Design the motor-side end of the shaft that drives the robot's tool roll. The shaft itself is a drawn tube, 20 mm outside with a 2.5 mm wall, and runs inside a larger turning tube.

Counting from the elbow axis, the end piece meets:
- at 89 to 97 mm, a ball bearing of 10 mm bore, in which it must be free to slide as the shaft warms;
- at 101 to 113 mm, a gear of 13 mm bore with a 5 × 5 × 10 mm key, held by a retaining ring on the bearing side;
- at 136 to 148 mm, bare needles that roll on it, 15.02 mm across inside;
- at 149 to 152 mm, a seal lip for a 15 mm track;
- at 152 to 156 mm, an 18 mm hole in the outer tube, which opens to 23 mm by 158;
- at 172 mm, the drawn tube.

The gear brings 11.5 N m at peak, reversing. All parts but the drawn tube go on from the bearing end.

Needles run straight on this piece, so it needs a hard skin over a tough core. I turn it from solid 16MnCr5, carburise it except at the weld end, and grind it after the shaft has been welded and straightened.

The steps rise from the free end: 9.98 mm slides in the ball bearing, 12.98 mm takes the gear up to a 14.6 mm shoulder, and 14.995 mm is both needle track and seal track. Each ring passes the smaller seats without scraping them. Beyond the seal a cone grows to 20 mm, starting where the outer tube has opened to 23 mm.

The keyway section decides the strength. Its 3 mm depth leaves a 10 mm round, which the peak torque twists to 11,500 / 196 = 59 MPa.

A 14.9 mm spigot enters the 15 mm bore of the drawn tube and centres it, so the outside seam can be welded flush.

The part in CadQuery (millimetres):

```python
"""Shaft tail."""

import cadquery as cq

G6 = 0.02
H5 = 0.005
CIRCLIP = {13: (12.4, 1.1)}  # DIN 471 by shaft: the groove's root and width
WHEEL_X = {"J6": 101}
WHEEL_W = 12
SHAFT_D = 15
SHAFT_WHEEL_D = 13
SHAFT_TAIL = [(0, 89), (8, 89), (10 - G6, 91), (10 - G6, 98), (12, 98), (SHAFT_WHEEL_D - G6, 98.5), (SHAFT_WHEEL_D - G6, 113), (14.6, 113), (14.6, 131),
              (SHAFT_D - H5, 133), (SHAFT_D - H5, 156), (16.6, 156), (16.6, 158), (20, 164), (20, 172), (14.9, 172), (14.9, 179.5), (13.9, 180), (0, 180)]

# DIN 6885 parallel key with square (B) ends, and the depth of its keyway in the shaft
KEY_WIDTH = 5
KEY_LENGTH = 10
KEY_IN_SHAFT = 3


def turned(steps):
    """A turned shape from half its section."""
    return (
        cq.Workplane("XZ")
        .polyline([(d / 2, z) for d, z in steps])
        .close()
        .revolve(360, (0, 0), (0, 1))
    )


def clip_groove(d, face):
    """For the circlip of a shaft d, below a hub's face."""
    root, width = CIRCLIP[d]
    return (
        cq.Workplane("XY", origin=(0, 0, face - width))
        .circle((d + 1) / 2)
        .circle(root / 2)
        .extrude(width)
    )


def keyway(d, z):
    """The closed keyway of a shaft along z, on its +x side."""
    plane = cq.Plane(origin=(d / 2 - KEY_IN_SHAFT, 0, z), xDir=(0, 0, 1), normal=(1, 0, 0))
    return (
        cq.Workplane(plane)
        .slot2D(KEY_LENGTH + KEY_WIDTH, KEY_WIDTH)
        .extrude(KEY_IN_SHAFT + 5)
    )


result = (
    turned(SHAFT_TAIL)
    .cut(clip_groove(SHAFT_WHEEL_D, WHEEL_X["J6"]))
    .cut(keyway(SHAFT_WHEEL_D, WHEEL_X["J6"] + WHEEL_W / 2))
)
```
